This is the last gear in a cart's wheel drive: it sits on the wheel shaft and is driven by a hardened pinion of 18 teeth, module 1.5, 20° pressure angle. The shafts are 103.5 mm apart.

Measure along the shaft from its collar. The pinion's teeth run from -2 to 20. Another gear turns at -2 and below. A bearing's face is at 22, and a shim ring fills whatever gap you leave. The gear's seat is ground to 30.04 mm, with an 8 mm wide key that stands 3 proud. The housing has a radius of 95 around the shaft.

Torque is 90 N m continuous and 180 N m at peak, reversing, at 75 rpm in grease. It must not work loose on the shaft, even if the key wears. 40 a year.

Centre distance fixes the teeth: 2 x 103.5/1.5 = 138 in all, less the pinion's 18, so 120. The tips reach a radius of 91.5, 3.5 mm inside the housing.

A width of 20 mm keeps the whole face on the pinion and leaves 2 mm for the shim. At peak the tooth force is 180/0.09 = 2000 N, and root bending about 2000/(20 x 1.5 x 0.45) = 150 MPa. Contact pressure is the harder case, near 700 MPa at the continuous torque, so I take 42CrMo4, quenched and tempered to about 300 HB before hobbing, instead of plain carbon steel. Left soft, it would pit much as plain steel does.

The bore is 30.00, shrunk onto the 30.04 seat. That grips with about 135 MPa and carries some 340 N m at a friction of 0.1, without the key. The keyway, 8 wide and 3.3 deep, is broached as a second safeguard.

The blank is a plain disc, turned, then hobbed on its bore so that teeth and seat run true. Teeth are thinned by 0.1 for backlash.

The model, in CadQuery:

```python
"""Final gear."""

import math
import cadquery as cq

MODULE = 1.5
FINAL_Z = 120
BACKLASH = 0.1
BEARINGS = {"6206": (30, 62, 16)}
FINAL_GEAR_W = 20
KEYS = {"Final gear key": (8, 7, 28, 4, 3.3)}  # DIN 6885 A: width, height, length, depth in shaft and hub


def teeth(module, count, backlash):
    """An involute spur gear of 20 degrees, with a tooth on +x."""
    pressure, pitch = math.radians(20), module * count / 2
    base, tip, root = pitch * math.cos(pressure), pitch + module, pitch - 1.25 * module
    middle, step = 0.6 * root + 0.4 * tip, 2 * math.pi / count

    def involute(a):
        return math.tan(a) - a

    def half(r):
        return (math.pi * module / 2 - backlash) / (2 * pitch) + involute(pressure) - involute(math.acos(base / r))

    def point(r, a):
        return (r * math.cos(a), r * math.sin(a))

    outline = cq.Workplane("XY").moveTo(*point(root, -half(root)))
    for k in range(count):
        a = k * step
        outline = (
            outline
            .threePointArc(point(middle, a - half(middle)), point(tip, a - half(tip)))
            .threePointArc(point(tip, a), point(tip, a + half(tip)))
            .threePointArc(point(middle, a + half(middle)), point(root, a + half(root)))
            .threePointArc(point(root, a + step / 2), point(root, a + step - half(root)))
        )
    return outline.close()


def bore(d, length, lead=0.5):
    """A bore along z, with a lead-in at both ends."""
    r = d / 2
    return (
        cq.Workplane("XZ")
        .polyline([(0, 0), (r + lead, 0), (r, lead), (r, length - lead), (r + lead, length), (0, length)])
        .close()
        .revolve(360, (0, 0), (0, 1))
    )


def hub_keyway(key, d, length):
    width, *_, depth = KEYS[key]
    return cq.Workplane("XY").box(d / 2 + depth, width, length, centered=(False, True, False))


count = FINAL_Z
wide = FINAL_GEAR_W
d = BEARINGS["6206"][0]
key = "Final gear key"

result = (
    teeth(MODULE, count, BACKLASH)
    .extrude(wide)
    .cut(bore(d, wide))
    .cut(hub_keyway(key, d, wide))
)
```
